This is the body shell on top of a quadcopter's deck; it houses the battery. Datum: deck top and centreline, y toward the tail.

- Deck: clearance holes for M2.5 at (±23, −92) and (±34.5, 74).
- Battery: 55 wide, 47 high, underside at z = 2.5, front at y = −60. It slides out aft and has a groove 2.6 wide, 2.5 deep at x = +22.
- Battery plug: feet at z = 7, 2.2 mm screws at (±12.5, −65.5). It takes the push and pull of each battery change.
- Video transmitter, 4 W, needs outside air: feet at z = 7, screws at (±10, −89).
- Roof: rim at z = 50. Its posts end at z = 42.8, (±35.5, −50), and z = 47.1, (±35.5, 42), screwed from below.
- Folded propeller blades come in to x = ±32 near y = −20, from z = 30 up.
- The front arms' motor pods, folded, come in to x = ±41 near y = 26, from z = 6 to 25. The ends of their propeller hubs come in to x = ±43 near y = 24, up to z = 44.

Leads come up through the floor. Sun, −10 to 45 °C. 500 a year.

Width is the tight point. The battery's side is at 27.5 mm and a folded blade at 32, so each flank is hollowed to 29.5 mm from the centreline. With a 1.3 mm wall this leaves 0.7 mm beside the battery and about 2 mm to the blade. The hollow's ceiling also gives the roof screws a flat to pull on.

A shape with hollows, posts and vents suits moulding, and ASA stands the sun. Walls lean 1° for release. The vents face forward and sideways, so the mould has three slides.

Seven nose slots, 2.6 × 24 mm, open about 430 mm² to the transmitter. The battery rides on two runners 1.2 mm above the floor. The left one stands 2.5 mm taller and enters the groove, so an upside-down battery will not go in. Two 0.9 mm ribs tie each plug post to the flank and take the plug's push and pull. Three floor windows pass the leads and save weight.

CAD program (CadQuery, mm):

```python
"""Canopy."""

import math
import cadquery as cq

DRAFT, SHUT_OFF = 1.0, 3  # lean of moulded walls, and of the battery door's edges, where the mould's halves meet
INSIDE_R = 0.8
BOSS_FILLET = 0.7
RIB_FILLET = 0.5
PILOT_D, PILOT_DEPTH, POST_D = 1.8, 5.6, 4.6  # for the 2.2 mm screws in plastic
TAPPING_CLEAR = 2.6
M25_INSERT = (3.5, 4)
M25_BOSS_D = 6.4
FRAME_REAR = 85
CANOPY_H, CANOPY_WALL, NOSE_Y, NOSE_R, FLANK_X, FLANK_R, FLANK_Y, CANOPY_REAR, TAIL_X = 50, 1.3, -107, 95, 44.5, 900, -10, FRAME_REAR, 42
NOSE_CORNER, TAIL_R = (32, -92.5, 9), 3.5
RECESS_X, RECESS_FRONT, RECESS_REAR, RECESS_R = 29.5, -81, 54, 6
RECESS_MOUTH = (60, -108, 67)  # x, front y and rear y of its splayed ends
RECESS_CEILING, RECESS_BLEND = [(-117, 47), (-64, 41.5), (-28, 41.5), (14, 45.8), (76, 45.8)], 120  # y, z
VENTS, VENT_PITCH, VENT_W, VENT_Z, VENT_H = 7, 8.2, 2.6, 17.5, 24
SIDE_VENTS, SIDE_VENT_Y, SIDE_VENT_PITCH, SIDE_VENT_W, SIDE_VENT_Z, SIDE_VENT_H = 6, -46, 9, 1.8, 34, 10
CANOPY_SCREWS = [(side * x, y) for x, y in ((23, -92), (34.5, 74)) for side in (1, -1)]
ROOF_SCREWS = [(side * 35.5, y, RECESS_CEILING[k][1]) for y, k in ((-50, 1), (42, 3)) for side in (1, -1)]
FLOOR_WINDOWS = [(-77.5, 32, 14), (-41, 34, 24), (30, 34, 82)]  # y, width, length
RUNNER_X = 22
RUNNER_W = 1.1
RUNNER_H = 1.2
KEY_H = 2.5
PACK_W = 55
PACK_FRONT = -60
PACK_Z = CANOPY_WALL + RUNNER_H
PLUG_L = 11
PLUG_EAR_X = 12.5
POST_H = 5.7
PLUG_Y, PLUG_Z = PACK_FRONT - PLUG_L / 2, CANOPY_WALL + POST_H
PLUG_RIB_T, PLUG_RIB_ENDS = 0.9, (-62, -77)  # two ribs brace each of the plug's posts against the flank as the pack goes in and out
VIDEO_Y = -89
VIDEO_SCREW_X = 10


def tan(degrees):
    return math.tan(math.radians(degrees))


def mirrored(points):
    """The points and their images on the other side of x = 0, in order round an outline."""
    return [*points, *[(-p[0], *p[1:]) for p in reversed(points) if p[0]]]


def at(points, solid):
    """Copies of a solid at the points."""
    return cq.Compound.makeCompound([solid.moved(cq.Location(cq.Vector(*p))) for p in points])


def outline(circles, inset=0.0, z=0.0):
    """The belt that runs anticlockwise round circles (x, y, radius)."""
    circles = [(x, y, r - inset) for x, y, r in circles]
    normals = [math.degrees(math.atan2(b[1] - a[1], b[0] - a[0]) - math.acos((a[2] - b[2]) / math.dist(a[:2], b[:2])))
               for a, b in zip(circles, circles[1:] + circles[:1])]

    def on(circle, angle):
        x, y, r = circle
        return cq.Vector(x + r * math.cos(math.radians(angle)), y + r * math.sin(math.radians(angle)), z)

    edges = []
    for k, circle in enumerate(circles):
        start, end = normals[k - 1], normals[k]
        sweep = (end - start) % 360
        edges.append(cq.Edge.makeThreePointArc(on(circle, start), on(circle, start + sweep / 2), on(circle, end)))
        edges.append(cq.Edge.makeLine(on(circle, end), on(circles[(k + 1) % len(circles)], end)))
    return cq.Wire.assembleEdges(edges)


def drafted(circles, z0, z1, inset=0.0, draft=DRAFT):
    """A prism on an outline at z0 that narrows toward z1, or widens if the draft is negative."""
    return cq.Solid.makeLoft([outline(circles, inset, z0), outline(circles, inset + abs(z1 - z0) * tan(draft), z1)], True)


def rounded_box(width, length, radius, x=0.0, y=0.0):
    return [(x + sx * (width / 2 - radius), y + sy * (length / 2 - radius), radius) for sx, sy in ((1, -1), (1, 1), (-1, 1), (-1, -1))]


def boss(diameter, z_tip, z_root, draft=0.6):
    """A round post that has its diameter at its free end."""
    height = abs(z_root - z_tip)
    return cq.Solid.makeCone(diameter / 2, diameter / 2 + height * tan(draft), height,
                             cq.Vector(0, 0, z_tip), cq.Vector(0, 0, z_root - z_tip))


def insert_hole(size):
    """Tapered, and deeper than the insert."""
    return boss(size[0] + 0.04, 0, size[1] + 1, -0.6)


def rib(a, b, thickness, z_tip, z_root, draft=0.6):
    """A rib from a to b that has its thickness at its free edge."""
    return drafted([(*a, thickness / 2), (*b, thickness / 2)], z_tip, z_root, draft=-draft)


def seams(edges, a, b):
    """Those of the edges along which the surfaces of a and b meet."""
    skins = [cq.Compound.makeCompound(shape.Faces()) for shape in (a, b)]

    def on_both(edge):
        middle = cq.Vertex.makeVertex(*edge.positionAt(0.5).toTuple())
        return all(middle.distance(skin) < 1e-3 for skin in skins)

    return edges.filter(on_both)


CANOPY_PLAN = mirrored([(0, NOSE_Y + NOSE_R, NOSE_R), NOSE_CORNER, (FLANK_X - FLANK_R, FLANK_Y, FLANK_R), (TAIL_X - TAIL_R, CANOPY_REAR - TAIL_R, TAIL_R)])
PLUG_SCREWS = [(side * PLUG_EAR_X, PLUG_Y) for side in (1, -1)]
VIDEO_SCREWS = [(side * VIDEO_SCREW_X, VIDEO_Y) for side in (1, -1)]


def recesses(grow):
    """The hollows in both flanks that take the folded pods and blades."""
    x, front, rear = RECESS_MOUTH
    floor = [(RECESS_CEILING[0][0], -2), (RECESS_CEILING[-1][0], -2)]
    profile = (
        cq.Sketch()
        .polygon([*floor, *[(y, z + grow) for y, z in RECESS_CEILING[::-1]], floor[0]])
        .vertices(cq.selectors.BoxSelector((front, 0, -1), (rear, CANOPY_H, 1)))
        .fillet(RECESS_BLEND)
    )
    under_ceiling = cq.Workplane("YZ").placeSketch(profile).extrude(2 * x)
    plan = drafted([(RECESS_X + RECESS_R, RECESS_FRONT, RECESS_R), (x, front, 3), (x, rear, 3), (RECESS_X + RECESS_R, RECESS_REAR, RECESS_R)],
                   -1, CANOPY_H, -grow)
    recess = under_ceiling.intersect(cq.Workplane(obj=plan))
    return seams(recess.edges(), under_ceiling.val(), plan).fillet(INSIDE_R + grow).mirror("YZ", union=True)


def canopy_body():
    return cq.Workplane(obj=drafted(CANOPY_PLAN, CANOPY_H, 0)).cut(recesses(0))


def canopy_room():
    block = drafted(CANOPY_PLAN, CANOPY_H, CANOPY_WALL, CANOPY_WALL)
    hollows = recesses(CANOPY_WALL)
    room = cq.Workplane(obj=block).cut(hollows)
    return seams(room.edges("not <Z"), block, hollows.val()).add(room.edges("<Z")).fillet(INSIDE_R)


def battery_door():
    """The opening in the tail."""
    half = PACK_W / 2 + 0.6
    return drafted(rounded_box(2 * half, 40, 1, y=CANOPY_REAR + 12), CANOPY_WALL, CANOPY_H + 1, draft=-SHUT_OFF)


def vent_slots(count, pitch, width, height, plane, start, end):
    """Upright slots that widen outward along the plane's normal."""
    return cq.Compound.makeCompound([
        drafted(rounded_box(width, height, 0.4 * width, (k - (count - 1) / 2) * pitch), start, end, draft=-0.6).moved(cq.Location(plane))
        for k in range(count)
    ])


def nose_vents():
    plane = cq.Plane(origin=(0, 0, VENT_Z), xDir=(1, 0, 0), normal=(0, -1, 0))
    return vent_slots(VENTS, VENT_PITCH, VENT_W, VENT_H, plane, -NOSE_Y - 9, -NOSE_Y + 3)


def side_vents(side):
    plane = cq.Plane(origin=(0, SIDE_VENT_Y, SIDE_VENT_Z), xDir=(0, side, 0), normal=(side, 0, 0))
    return vent_slots(SIDE_VENTS, SIDE_VENT_PITCH, SIDE_VENT_W, SIDE_VENT_H, plane, RECESS_X - 3, RECESS_X + 3)


root = CANOPY_WALL / 2
walls = canopy_body().cut(canopy_room()).cut(cq.Workplane(obj=battery_door()))

# the plug's posts with their ribs
post = boss(POST_D, PLUG_Z, root).moved(cq.Location(cq.Vector(PLUG_EAR_X, PLUG_Y, 0)))
ribs = [rib((PLUG_EAR_X, PLUG_Y), (RECESS_X - root, y), PLUG_RIB_T, PLUG_Z, root) for y in PLUG_RIB_ENDS]
braced = cq.Workplane(obj=post).union(ribs[0]).union(ribs[1])
inside = (
    seams(braced.edges(), post, cq.Compound.makeCompound(ribs))
    .fillet(BOSS_FILLET)
    .mirror("YZ", union=True)
    .union(at(CANOPY_SCREWS, boss(M25_BOSS_D, M25_INSERT[1] + 2, root)))
    .union(at(VIDEO_SCREWS, boss(POST_D, PLUG_Z, root)))
)
for x, top in ((RUNNER_X, PACK_Z + KEY_H), (-RUNNER_X, PACK_Z)):
    inside = inside.union(rib((x, PACK_FRONT), (x, CANOPY_REAR - 4), RUNNER_W, top, root))

# the walls and what stands on them, rounded where they meet
part = walls.union(inside)
part = seams(part.edges(), walls.val(), inside.val()).fillet(RIB_FILLET)

for vents in (nose_vents(), side_vents(1), side_vents(-1)):
    part = part.cut(vents)
part = part.cut(at(CANOPY_SCREWS, insert_hole(M25_INSERT)))
part = part.cut(
    cq.Workplane("XY", origin=(0, 0, PLUG_Z))
    .pushPoints(PLUG_SCREWS + VIDEO_SCREWS)
    .circle(PILOT_D / 2)
    .extrude(-PILOT_DEPTH)
)
part = part.cut(at(ROOF_SCREWS, cq.Solid.makeCylinder(TAPPING_CLEAR / 2, CANOPY_WALL)))
for y, width, length in FLOOR_WINDOWS:
    part = part.cut(cq.Workplane("XY").center(0, y).rect(width, length).extrude(CANOPY_WALL).edges("|Z").fillet(5))

result = part
```
